Design the body of a sealed box for 25 wafers of 300 mm; 200,000 a year. Origin: wafers' axis, at the lowest face; door at +y.
- Door: 365 x 307, corners 21, centre z 165.8, face y 165.5. Its rim and gasket meet a flat face at y 139.5. Four claws, 16 wide at x ±129, reach 3.8 mm past its top and bottom edges and pull forward at y 162, 33 N each.
- Two shelf units, 256 high about z 166.3, outer walls at x ±154.5, are welded in through the mouth, by flanges whose rear faces lie at y 75, out to x ±169, and at y -159.5, in to x ±90.
- A base plate is welded below, at (±50, 32) and (0, -60), z 8.5. Its pin guides run from (±115, 80) and (0, -120) a fifth of the way to the axis. The port senses the box at (±35.5, -55), on the lowest face.
- A lifting flange slides on from the rear: ledges out to x ±41.7, tops at z 312.8, y ±35; its catch drops to z 307.2 and ends at y -54; 150 N up.
- Side handles: tongues 20 x 3.2, inner faces at x ±174.5, z 99.5 and 224.5; 75 N each along y. Tabs at their rear ends, x ±147 to ±159.5, z 86.9 and 237.1, point forward to y -82.
- Conveyor rails: 389 over their edges.

Freight at -20 to 60 °C, pure-water washing. Moulds take four slides.

The body must seal, stay clean and carry every other piece, so I make it in one injection moulding of antistatic polycarbonate with 3.5 mm walls. The core leaves through the mouth. Roof and floor therefore slope by 1.5°, and nothing inside is undercut. Four slides form the outside.

At the mouth the wall steps out into a frame. Between its fillets the step gives about 8 mm of flat sealing face along the sides and 5 mm at the corners; the gasket's lip, 4 to 5 mm in from the door's edge, lands on it there too. Eight ramps centre the door within 0.2 mm, and a block at the top refuses a door put in upside down. The claw windows lie in front of the step, so they cannot leak into the wafer room.

Inside, each shelf unit gets four T-shaped weld seats with tapered pegs that fix its height. Outside, two inverted L rails hold the flange, closed loops take the handle tongues, and blind pockets steady the handles' rear ends without piercing the wall. Oval ribs surround the pin guides. The conveyor rails stand on hollow brackets, which avoids thick lumps.

CAD program (CadQuery, mm):

```python
"""Shell."""

import cadquery as cq
from math import atan2, degrees, hypot, radians, tan

DRAFT = 0.6
PLAY = 0.2
DATUM = -0.7  # plane of the pins' feet: the lowest ribs just clear it
FACE_Y, MID_Z = 166, DATUM + 166.5  # docking plane and door centre
DOOR_Y = FACE_Y - 0.5  # the door's face on its stop: the latch draws it this far past the plane, and a full load takes that up
PINS = [(115, 80), (-115, 80), (0, -120)]
PIN_REACH = 0.8
GROOVE_Z = DATUM + 14.5
SLOTS = 25
PITCH = 10
FIRST_Z = DATUM + 44
DOOR_W, DOOR_H, DOOR_R = 365, 307, 21
KEY_X = 129
WALL, EDGE_R = 3.5, 6
REAR_Y, SEAL_Y = -166, 139.5
BACK_Y = SEAL_Y - WALL
HALF_H, ROOF_SLOPE = 146, 1.5  # at the frame's back
PLAN = [  # x, y, corner radius, from the curved centre panel to the frame
    (52.5, -157.5, 6.5), (55, -148.5, 6), (64.5, -144.5, 2), (68, -160, 6.5), (80.5, REAR_Y, 9), (112, REAR_Y, 10),
    (139.3, -118.7, 200), (145.6, -103, 5), (162.7, -86, 6.5), (163.9, 40, 6), (172.6, 49, 6.5), (174.9, 150, 0)]
FRAME, FRAME_EDGE_R, FRAME_ROOT_R = (374.5, 315.4, 25), 5.5, 3
LIP, LIP_T = (385, 327.5, 24), 3
DOOR_GAP, RAMP_AT, RAMP_W, TOP_BLOCK_W = 0.7, 80, 12, 7
RIB_T, RIB_TOP = 2.4, 313
ROOF_RIBS = [[(49, 37), (72, 45), (72, -70)], [(72, -14), (92, -11), (106, -3)]]
ROOF_FINS = [((72, -70), 47), ((106, -3), 45)]  # start and length; they run out in a curve
FIN_ANGLE, FIN_RUN = -57, 26
RAIL_Y, RAIL_X, RAIL_Z = 35, (37.3, 42, 46.4), (313, 317)  # inverted L: head, stem and outside; under and over the head
BEARER_X, BEARER_W = (13.3, 20), 3
OVAL_R, OVAL_T, NOTCH_W = 20.5, 3, 21
POST_AT, POST_D = (35.5, -55), 15.4  # sensing posts
OUTRIGGER_X, OUTRIGGER_Y, OUTRIGGER_TOP = 181, (-83, 125), 30.5
GUSSET, GUSSET_ANGLE = [(135, 26.5), (175, 1.3)], 37
CONVEYOR_X, CONVEYOR_Z = 194.3, (1.3, 5.7)
SUPPORT_T = 3
SUPPORT_FRONT = 78
REST_T = 4
SUPPORT_Z = FIRST_Z - REST_T / 2 + SLOTS * PITCH / 2
LEG_X = 100
WELDS, WELD_Z = [(163.2, SUPPORT_FRONT - SUPPORT_T, 1), (LEG_X - 1, REAR_Y + WALL + 3, -1)], (-75, 75)  # x, y and the side of the locating peg
PEG_AT, PEG_L = 2.5, 6
DECK_Z = 2
DECK_T = 3
GUIDE_TOP = GROOVE_Z + 3
TOWERS = [(50, 32), (-50, 32), (0, -60)]
TOWER_TOP = 8.5
TOWER_T = 2.5
SPIGOT_R = 3.3
NECK_Y = 48
CATCH_W, CATCH_Y, CATCH_Z, BARB = 8.8, -54, 307.2, 0.8
HANDLE_Z, HANDLE_H, HANDLE_T = 162, 154.6, 4.4
TONGUE_X, TONGUE_T, TONGUE_W, TONGUE_Z = 174.5, 3.2, 20, (-62.5, 62.5)
LOOP_Y = (78, 108)
LOOP_T = 3
ANCHOR_X, ANCHOR_Y = (147, 159.5), -82  # a tab on each plate enters a blind pocket in the shell
DOOR = cq.Location(cq.Plane((0, DOOR_Y, MID_Z), (-1, 0, 0), (0, 1, 0)))
DOOR_T, DOOR_TAPER, FLOOR_Z, SEAL_Z = 3, 2, -18, SEAL_Y - DOOR_Y
INNER_Z = FLOOR_Z - DOOR_T
LINK_W = 16
AXLE_Z = -5
CLAW_T = 3
CLAW_WINDOW = (LINK_W + 2, -17, AXLE_Z + CLAW_T / 2)  # width, from and to


def level(z):
    return cq.Workplane("XY", origin=(0, 0, z))


def across(y):
    """Sketches in x and z, and extrudes to the rear."""
    return cq.Workplane("XZ", origin=(0, y, 0))


def beside(x):
    """Sketches in y and z, and extrudes to the right."""
    return cq.Workplane("YZ", origin=(x, 0, 0))


def both_sides(points):
    return [*points, *[(-x, y) for x, y in reversed(points) if x]]


def rounded(width, height, radius):
    return cq.Sketch().rect(width, height).vertices().fillet(radius)


def door_outline(inset):
    return rounded(DOOR_W - 2 * inset, DOOR_H - 2 * inset, DOOR_R - inset)


def blunted(points, radius):
    """A polygon with its outermost corners rounded."""
    outline = cq.Wire.makePolygon([cq.Vector(x, y, 0) for x, y in points], close=True)
    return cq.Sketch().face(outline).vertices(">X").fillet(radius)


def face_at(part, y):
    """The largest face square to the y axis at that position."""
    faces = part.faces("|Y").filter(lambda face: abs(face.Center().y - y) < 0.05).vals()
    return max(faces, key=lambda face: face.Area())


def slope(angle):
    return tan(radians(angle))


def drafted(outlines, length, taper):
    """Extrudes closed outlines with draft and keeps their corners sharp."""
    path = outlines.plane.zDir * length
    inset = abs(length) * slope(taper)
    solids = [
        cq.Solid.makeLoft([wire, wire.offset2D(-inset, "intersection")[0].translate(path)], True)
        for wire in outlines.vals()
    ]
    return cq.Workplane(obj=cq.Compound.makeCompound(solids))


def roof_z(y):
    return MID_Z + HALF_H - (BACK_Y - y) * slope(ROOF_SLOPE)


def floor_z(y):
    return 2 * MID_Z - roof_z(y)


def grooves():
    """For each port pin: a frame whose x points outward from the middle of the groove, and the pin's travel in it."""
    middle = (1 + PIN_REACH) / 2
    return [
        (cq.Location((x * middle, y * middle, 0), (0, 0, 1), degrees(atan2(y, x))), hypot(x, y) * (1 - PIN_REACH))
        for x, y in PINS
    ]


def shell_plan(inset=0):
    corners = [(x, y) for x, y, _ in PLAN]
    outline = cq.Workplane().polyline(both_sides(corners)).threePointArc((0, REAR_Y), corners[0]).close().val()
    plan = cq.Face.makeFromWires(outline)
    for x, y, radius in PLAN[:-1]:
        plan = plan.fillet2D(radius, [v for v in plan.Vertices() if abs(abs(v.X) - x) + abs(v.Y - y) < 0.01])
    outline = plan.outerWire()
    return outline.offset2D(-inset, "intersection")[0] if inset else outline


def shell_body(inset=0):
    """The shell behind its frame, solid, less inset all round."""
    rear, front = REAR_Y - 1, FACE_Y
    profile = (
        beside(0)
        .polyline([
            (rear, floor_z(rear) + inset), (front, floor_z(front) + inset),
            (front, roof_z(front) - inset), (rear, roof_z(rear) - inset)])
        .close()
        .extrude(DOOR_W / 2, both=True)
    )
    return (
        cq.Workplane(obj=shell_plan(inset)).toPending().extrude(2 * MID_Z)
        .intersect(profile)
        .faces(">Z or <Z").edges("not >Y").fillet(EDGE_R - inset)
    )


def shell_room(inset=WALL, gap=DOOR_GAP):
    """The space for wafers and door."""
    return (
        across(FACE_Y).center(0, MID_Z)
        .placeSketch(door_outline(-gap))
        .extrude(FACE_Y - BACK_Y - inset, taper=1)
        .union(shell_body(inset))
    )


def outrigger():
    """Conveyor rail on a hollow bracket."""
    inner, (rear, front), (low, high) = 125, OUTRIGGER_Y, CONVEYOR_Z
    rear_at = lambda x: rear + (x - OUTRIGGER_X) * slope(GUSSET_ANGLE)
    top_at = lambda x: OUTRIGGER_TOP - PLAY - (x - OUTRIGGER_X) * slope(DRAFT)
    plan = blunted([(inner, rear_at(inner)), (OUTRIGGER_X, rear), (OUTRIGGER_X, front), (inner, front)], 12)
    above = (
        across(FACE_Y)
        .polyline([
            (inner - 5, top_at(inner - 5)), (CONVEYOR_X, top_at(CONVEYOR_X)),
            (CONVEYOR_X, OUTRIGGER_TOP + 2), (inner - 5, OUTRIGGER_TOP + 2)])
        .close()
        .extrude(FACE_Y - REAR_Y)
    )
    bracket = (
        level(OUTRIGGER_TOP + 1).placeSketch(plan).extrude(low - OUTRIGGER_TOP - 1, taper=DRAFT)
        .cut(above)
        .faces(">Z").edges("not <X").fillet(3)
    )
    rail = blunted([
        (GUSSET[1][0], rear_at(GUSSET[1][0]) + 1), (CONVEYOR_X, rear_at(CONVEYOR_X) + 1),
        (CONVEYOR_X, front - 12), (GUSSET[1][0], front - 4)], 6)
    bracket = bracket.union(level(low).placeSketch(rail).extrude(high - low))
    bracket = bracket.cut(
        across(front)
        .polyline([(OUTRIGGER_X, high), (CONVEYOR_X + 1, high - PLAY), (CONVEYOR_X + 1, high + 1), (OUTRIGGER_X, high + 1)])
        .close()
        .extrude(FACE_Y - REAR_Y)
    )
    x = OUTRIGGER_X - WALL
    hollow = blunted([
        (inner - 5, rear_at(inner - 5) + 4.4), (x, rear_at(x) + 4.4), (x, front - WALL), (inner - 5, front - WALL)], 9)
    bracket = bracket.cut(level(low).placeSketch(hollow).extrude(OUTRIGGER_TOP - WALL - low, taper=DRAFT))
    return bracket.cut(
        across(FACE_Y)
        .polyline([*GUSSET, (inner - 5, low), (inner - 5, GUSSET[0][1])])
        .close()
        .extrude(FACE_Y - REAR_Y)
    )


def loop_slots(length):
    """The openings of the right handle's two loops."""
    openings = (
        across(LOOP_Y[1] + 1)
        .pushPoints([(TONGUE_X + TONGUE_T / 2, HANDLE_Z + z) for z in TONGUE_Z])
        .rect(TONGUE_T + 2 * PLAY, TONGUE_W + 2 * PLAY)
    )
    return drafted(openings, length, -DRAFT)


def anchor_pockets(wall=0):
    """The pockets for the right handle's tabs, or the blisters round them."""
    openings = (
        across(ANCHOR_Y + 0.5 + wall)
        .pushPoints([(sum(ANCHOR_X) / 2, HANDLE_Z + way * (HANDLE_H - HANDLE_T) / 2) for way in (1, -1)])
        .rect(ANCHOR_X[1] - ANCHOR_X[0] + 0.6 + 2 * wall, HANDLE_T - 0.4 + 2 * wall)
    )
    return drafted(openings, 24, -DRAFT)


def shell_outside():
    """Ribs, flange rail, outrigger and handle loops of the right side. Their roots reach into the shell."""
    root = roof_z(REAR_Y)
    side = cq.Workplane()
    for path in ROOF_RIBS:
        line = cq.Wire.makePolygon([cq.Vector(x, y, root) for x, y in path]).fillet(6)
        rib = level(root).newObject(line.offset2D(RIB_T / 2 + 0.1)).toPending().extrude(RIB_TOP - root, taper=1)
        side = side.union(rib)
    for (x, y), length in ROOF_FINS:
        profile = (
            cq.Workplane("XZ")
            .moveTo(-1, RIB_TOP - 36)
            .lineTo(-1, RIB_TOP)
            .lineTo(length - FIN_RUN, RIB_TOP)
            .tangentArcPoint((36, -36))
            .close()
            .extrude(RIB_T, both=True)
        )
        fin = (
            level(root).center(length / 2, 0).rect(length, RIB_T).extrude(RIB_TOP - root, taper=1)
            .intersect(profile)
        )
        side = side.union(fin.rotate((0, 0, 0), (0, 0, 1), FIN_ANGLE).translate((x, y, 0)))
    (head, stem, outside), (under, over) = RAIL_X, RAIL_Z
    profile = (
        across(RAIL_Y)
        .polyline([(stem, root), (outside, root), (outside, over), (head, over), (head, under), (stem, under)])
        .close()
    )
    corner = (
        level(root)
        .polyline([(stem + 1, -RAIL_Y - 1), (outside + 1, -RAIL_Y - 1), (outside + 1, 5 - RAIL_Y)])
        .close()
        .extrude(over - root)
    )
    side = side.union(drafted(profile, 2 * RAIL_Y, DRAFT).cut(corner))
    bearers = (
        level(root)
        .pushPoints([(x, -8) for x in BEARER_X])
        .rect(BEARER_W + 0.4, 96)
        .extrude(RAIL_Z[0] - root, taper=1.5)
    )
    bevel = (
        beside(BEARER_X[0] - BEARER_W)
        .polyline([(-57, root), (-NECK_Y, RAIL_Z[0] + 1), (-57, RAIL_Z[0] + 1)])
        .close()
        .extrude(15)
    )
    side = side.union(bearers.cut(bevel)).union(outrigger())
    loops = (
        beside(TONGUE_X - 3)
        .pushPoints([(sum(LOOP_Y) / 2, HANDLE_Z + z) for z in TONGUE_Z])
        .rect(LOOP_Y[1] - LOOP_Y[0], TONGUE_W + 2 * (LOOP_T + 2 * PLAY))
        .extrude(3 + TONGUE_T + PLAY + LOOP_T, taper=1)
    )
    return side.union(loops.cut(loop_slots(LOOP_Y[1] - LOOP_Y[0] + 2)))


def shell_underside():
    """Oval ribs round the pin guides, sensing posts and posts for the bottom plate. Their roots reach into the shell."""
    root = floor_z(REAR_Y) + 2
    under = cq.Workplane()
    for place, travel in grooves():
        bore_r = OVAL_R - OVAL_T
        bore = drafted(level(root).slot2D(travel + 2 * bore_r, 2 * bore_r), -root, -DRAFT)
        notch = (
            level(0)
            .center(-travel / 2 - (OVAL_R + 2) / 2, 0)
            .rect(OVAL_R + 2, NOTCH_W)
            .extrude(DECK_Z + DECK_T + 0.5, taper=3)
        )
        guide = level(root).slot2D(travel + OVAL_T, OVAL_T).extrude(GUIDE_TOP - root, taper=1)
        oval = (
            level(root).slot2D(travel + 2 * OVAL_R, 2 * OVAL_R).extrude(-root, taper=DRAFT)
            .cut(bore)
            .cut(notch)
            .union(guide)
        )
        under = under.union(oval.val().moved(place))
    posts = level(root).pushPoints(both_sides([POST_AT])).circle(POST_D / 2).extrude(-root, taper=DRAFT)
    bores = level(root).pushPoints(both_sides([POST_AT])).circle(POST_D / 2 - RIB_T).extrude(-root, taper=-DRAFT)
    under = under.union(posts.cut(bores))
    for radius, end in ((SPIGOT_R + 1.3, TOWER_TOP), (SPIGOT_R, TOWER_TOP - TOWER_T)):
        under = under.union(level(root).pushPoints(TOWERS).circle(radius).extrude(end - root, taper=DRAFT))
    return under.cut(level(root).pushPoints(TOWERS).circle(SPIGOT_R - 1.6).extrude(-root, taper=-DRAFT))


def shell_inside():
    """Four T seats to which the right wafer support is welded, each with a tapered peg that sets its height."""
    inside = cq.Workplane()
    for x, y, way in WELDS:
        reach = PEG_AT + PEG_L + 0.5
        bars = across(y).pushPoints([(x, SUPPORT_Z + z) for z in WELD_Z]).rect(RIB_T, 14)
        stems = across(y).pushPoints([(x + way * reach / 2, SUPPORT_Z + z) for z in WELD_Z]).rect(reach, RIB_T)
        pegs = (
            across(y)
            .pushPoints([(x + way * (PEG_AT + PEG_L / 2), SUPPORT_Z + z) for z in WELD_Z])
            .rect(PEG_L, RIB_T)
            .extrude(-SUPPORT_T - 1, taper=10)
        )
        inside = inside.union(drafted(bars, 40, -DRAFT)).union(drafted(stems, 40, -DRAFT)).union(pegs)
    return inside.union(anchor_pockets(RIB_T)).intersect(shell_body(WALL - 1))


def frame_ramps():
    """Eight ramps centre the door in the frame, and a block at the top keeps it from going in upside down."""
    rim = lambda z: PLAY + z * slope(DOOR_TAPER)
    ramp = (
        cq.Workplane("XZ")
        .polyline([(DOOR_GAP + 0.5, -1), (rim(-7), -7), (rim(SEAL_Z - 1), SEAL_Z - 1), (DOOR_GAP + 0.5, SEAL_Z - 1)])
        .close()
        .extrude(RAMP_W / 2, both=True)
    )
    ramps = (
        level(SEAL_Z - 1)
        .center(0, DOOR_H / 2 + (1.5 - DOOR_T) / 2)
        .rect(TOP_BLOCK_W, DOOR_T + 1.5)
        .extrude(INNER_Z - SEAL_Z, taper=2)
    )
    for n in range(4):
        for y in (RAMP_AT, -RAMP_AT):
            placed = ramp.translate(((DOOR_W, DOOR_H)[n % 2] / 2, y, 0)).rotate((0, 0, 0), (0, 0, 1), 90 * n)
            ramps = ramps.union(placed)
    return cq.Workplane(obj=ramps.val().moved(DOOR))


def claw_windows():
    """Four openings through the frame, outside the seal."""
    width, low, high = CLAW_WINDOW
    windows = cq.Workplane()
    for way in (1, -1):
        openings = (
            level(MID_Z + way * DOOR_H / 2)
            .pushPoints([(x, DOOR_Y + (low + high) / 2) for x in (KEY_X, -KEY_X)])
            .rect(width, high - low)
        )
        windows = windows.union(drafted(openings, way * 4.5, -DRAFT))
    return windows


shell = (
    across(FACE_Y - 1).center(0, MID_Z)
    .placeSketch(rounded(*FRAME))
    .extrude(FACE_Y - 1 - BACK_Y, taper=DRAFT)
    .faces("<Y").edges().fillet(FRAME_EDGE_R)
    .union(shell_body())
)
shell = shell.newObject(face_at(shell, BACK_Y).innerWires()[0].Edges()).fillet(FRAME_ROOT_R)
lip = (
    across(FACE_Y).center(0, MID_Z)
    .placeSketch(*[
        rounded(LIP[0] - 2 * inset, LIP[1] - 2 * inset, LIP[2] - inset / 8).moved(cq.Location((0, 0, depth)))
        for depth, inset in ((0, 0), (LIP_T - 0.2, 0), (LIP_T + 0.05, 8))])
    .loft(ruled=True)
)
shell = shell.union(lip)

# ramp for the flange's catch
stop = CATCH_Y - PLAY
catch = (
    beside(0)
    .polyline([
        (stop, roof_z(REAR_Y)), (stop, CATCH_Z + BARB), (stop - 1, CATCH_Z + BARB), (stop - 14, roof_z(REAR_Y))])
    .close()
    .extrude(CATCH_W / 2 + 2, both=True)
)
side = shell_outside()
shell = shell.union(catch).union(side).union(side.mirror("YZ")).union(shell_underside())
shell = shell.cut(shell_room())
shell = shell.newObject(face_at(shell, SEAL_Y).outerWire().Edges()).fillet(1)
shell = shell.newObject(face_at(shell, SEAL_Y).innerWires()[0].Edges()).fillet(2)
inside = shell_inside()
shell = shell.union(inside).union(inside.mirror("YZ")).union(frame_ramps())
shell = shell.cut(claw_windows()).cut(anchor_pockets()).cut(anchor_pockets().mirror("YZ"))

result = shell
```
